In our laminator an upright air cylinder lifts the end of each of two nip arms. Design the piece between piston rod and arm; with two per machine, that makes 240 a year.

Datum is the rod's end face, 25 mm across and tapped M12, 24 mm deep. A level steel bar of 19.95 mm diameter lies 45 mm above it, across the rod's axis. The arm is 20 mm thick, stands in the plane of that axis and ends in a 28 mm radius round the bar. The bar runs through both arms and both of your pieces, and must neither turn nor creep out.

As the rod sinks by 40 mm the arm tilts by 7.6°; a slot in the arm lets the bar shift. The cylinder pushes with 4.71 kN at 6 bar. The side plate is 58 mm from the rod's axis.

The arm lies in the rod's own plane, so a fork that straddles it loads the rod without any sideways moment. I turn it from 50 mm C45 bar in one piece with its M12 stud. The push goes through the flat foot onto the rod's end face, not through the thread.

The slot is 21 mm wide, 0.5 mm clear on each side of the arm. Its floor lies 32 mm under the bar, which leaves 4 mm below the arm's rounded end as it tilts.

The cheeks are 14.5 mm at their thickest, so the bar presses on them with about 4,710 / (2 × 14.5 × 20) = 8 MPa. The floor is 13 mm thick. Even if the rod pushed at a single point, it would see 2,355 × 17.8 / (50 × 13² / 6) = 30 MPa.

The bar's hole is reamed to 20 mm. An M6 thread runs down through one cheek to it, for a set screw that locks the bar.

The part in build123d (millimetres):

```python
"""Ram eye. A fork round the nip arm."""

import math
from build123d import *

X, Y, Z = Vector(1, 0, 0), Vector(0, 1, 0), Vector(0, 0, 1)
CUT = Mode.SUBTRACT


def about(middle, width):
    return middle - width / 2, middle + width / 2


NIP_ARM_T = 20
EYE_D, EYE_HIGH, EYE_SCREW_Y = 50, 45, 17  # the fork on a nip cylinder's rod


def on(at, way=Z, x=None):
    """A place at a point, with its own z along way."""
    way = Vector(way)
    return Location(Plane(at, x or (Y if abs(way.X) > 0.01 else X), way))


def outline(corners):
    """A sketch inside corners (u, v) or (u, v, radius)."""
    points, turns, edges = [Vector(*c[:2]) for c in corners], [], []
    for k, (point, corner) in enumerate(zip(points, corners)):
        radius = corner[2] if len(corner) > 2 else 0
        if not radius:
            turns.append([point])
            continue
        back, ahead = (points[k - 1] - point).normalized(), (points[(k + 1) % len(points)] - point).normalized()
        half = math.acos(back.dot(ahead)) / 2
        reach, rise = radius / math.tan(half), radius / math.sin(half) - radius
        turns.append([point + back * reach, point + (back + ahead).normalized() * rise, point + ahead * reach])
    for turn, following in zip(turns, turns[1:] + turns[:1]):
        if len(turn) == 3:
            edges.append(Edge.make_three_point_arc(*turn))
        if (following[0] - turn[-1]).length > 1e-6:
            edges.append(Edge.make_line(turn[-1], following[0]))
    return Face(Wire(edges))


def block(xs, ys, zs, mode=Mode.ADD):
    with Locations((sum(xs) / 2, sum(ys) / 2, sum(zs) / 2)):
        Box(abs(xs[1] - xs[0]), abs(ys[1] - ys[0]), abs(zs[1] - zs[0]), mode=mode)


def rods(d, starts, way, length, mode=Mode.ADD):
    with Locations(*[on(start, way) for start in starts]):
        Cylinder(d / 2, length, align=(Align.CENTER, Align.CENTER, Align.MIN), mode=mode)


def holes(d, mouths, way, depth):
    rods(d, mouths, way, depth, CUT)


def turned(profile, mode=Mode.ADD):
    """Revolves corners (radius, z) about z."""
    revolve(Plane.XZ * outline(profile), Axis.Z, mode=mode)


def stepped(start, steps, bore=0, edge=0.5):
    """A shaft or bush along z from start: steps are (diameter, z at which it ends); both ends are chamfered."""
    profile, z = [], start
    for d, end in steps:
        profile += [(d / 2, z), (d / 2, end)]
        z = end
    foot, head = profile[0][0], profile[-1][0]
    if edge:
        profile = [(foot - edge, start), (foot, start + edge), *profile[1:-1], (head, z - edge), (head - edge, z)]
    turned([(bore / 2, start), *profile, (bore / 2, z)])


top = EYE_HIGH + 22
with BuildPart() as eye:
    stepped(-18, [(12, -3.5), (9.4, 0), (EYE_D, top)], edge=1)
    block(about(0, 2 * EYE_D), about(0, NIP_ARM_T + 1), (EYE_HIGH - 32, top), CUT)
    holes(20, [(0, -EYE_D / 2, EYE_HIGH)], Y, EYE_D)
    holes(6, [(0, EYE_SCREW_Y, EYE_HIGH)], Z, top - EYE_HIGH)

result = eye.part
```
